A belt idler hangs on one side of a lifting mast, and this axle carries it overhung from a steel boss that is welded through the mast and reamed to 25 mm over its 56 mm length. The idler is 97 mm long and starts 18 mm from the boss's face; a bearing of 25 mm bore and 12 mm width sits flush in each of its ends, with a loose spacer between their inner rings, which are 32 mm across. The belt runs 61.5 mm from the boss's face and pulls square to the axle with up to 3.9 kN when the lift stalls; the axle itself stands still, must come out for service, and is needed 300 times a year.

Stalled, the belt bends the axle at the boss's face with 3,900 x 61.5 = 240 N m. On 25 mm that is 240,000 / 1,534 = 156 MPa, about a quarter of what 42CrMo4 yields at. The boss and the bearings can therefore share one diameter.

Between them stands a collar, 31 mm across and 18 mm long. It sets the idler's distance and bears on the bearing's inner ring without touching its outer parts.

The tail is 24.96 mm, so it slides into the boss, and 55 mm long, 1 mm short of it. The outer end stops 0.5 mm short of the idler. With an M8 thread in each end, a screw and washer at the back pull the collar against the boss, and a pair at the front clamps the inner rings and spacer. The piece is turned from bar in two chuckings and blackened.

CAD program (build123d, mm):

```python
"""Idler axle. Its end screw draws the collar against the boss. With the lift stalled at its peak it bears 160 MPa, a quarter of its yield."""

from build123d import *

Z = Vector(0, 0, 1)
CUT = Mode.SUBTRACT
PITCH = {3: 0.5, 4: 0.7, 5: 0.8, 6: 1, 8: 1.25, 10: 1.5}
END_TAP = 14
IDLER_X = -46
FLANGE_T = 4
DRUM_W = 79
IDLER_HUB = (56, 10)
IDLER_L = DRUM_W + 2 * FLANGE_T + IDLER_HUB[1]
IDLER_BEARING = (25, 32, 47, 12)
COLLAR_D = 31
BOSS_L = 56


def at(spot, up=Z, x=None):
    """A place whose z axis points along up."""
    return Location(Plane(origin=spot, z_dir=up, x_dir=x))


def boss(d, spots, way, length, mode=Mode.ADD):
    with Locations(*[at(spot, way) for spot in spots]):
        Cylinder(d / 2, length, align=(Align.CENTER, Align.CENTER, Align.MIN), mode=mode)


def holes(d, spots, way, depth):
    boss(d, spots, way, depth, CUT)


def blind_taps(d, spots, way, depth):
    """Threads of that depth, drilled three pitches deeper."""
    holes(d, spots, way, depth)
    holes(round(d - PITCH[d], 1), spots, way, depth + 3 * PITCH[d])


def turned(points):
    """The half section of a round piece, from (diameter, height) pairs."""
    return Face(Wire.make_polygon([(d / 2, 0, z) for d, z in points]))


STUB = (1 - BOSS_L, -BOSS_L / 2 - IDLER_X, -BOSS_L / 2 - IDLER_X + IDLER_L - 0.5)  # tail end, bearing shoulder, outer end
STUB_D = IDLER_BEARING[0]
STUB_PROFILE = [(STUB_D - 1.04, STUB[0]), (STUB_D - 0.04, STUB[0] + 0.5), (STUB_D - 0.04, 0), (COLLAR_D - 1, 0), (COLLAR_D, 0.5), (COLLAR_D, STUB[1] - 0.5), (COLLAR_D - 1, STUB[1]),
                (STUB_D, STUB[1]), (STUB_D, STUB[2] - 0.5), (STUB_D - 1, STUB[2])]

with BuildPart() as p:
    revolve(turned([(0, STUB[0]), *STUB_PROFILE, (0, STUB[2])]), Axis.Z)
    blind_taps(8, [(0, 0, STUB[0])], Z, END_TAP)
    blind_taps(8, [(0, 0, STUB[2])], -Z, END_TAP)

result = p.part
```
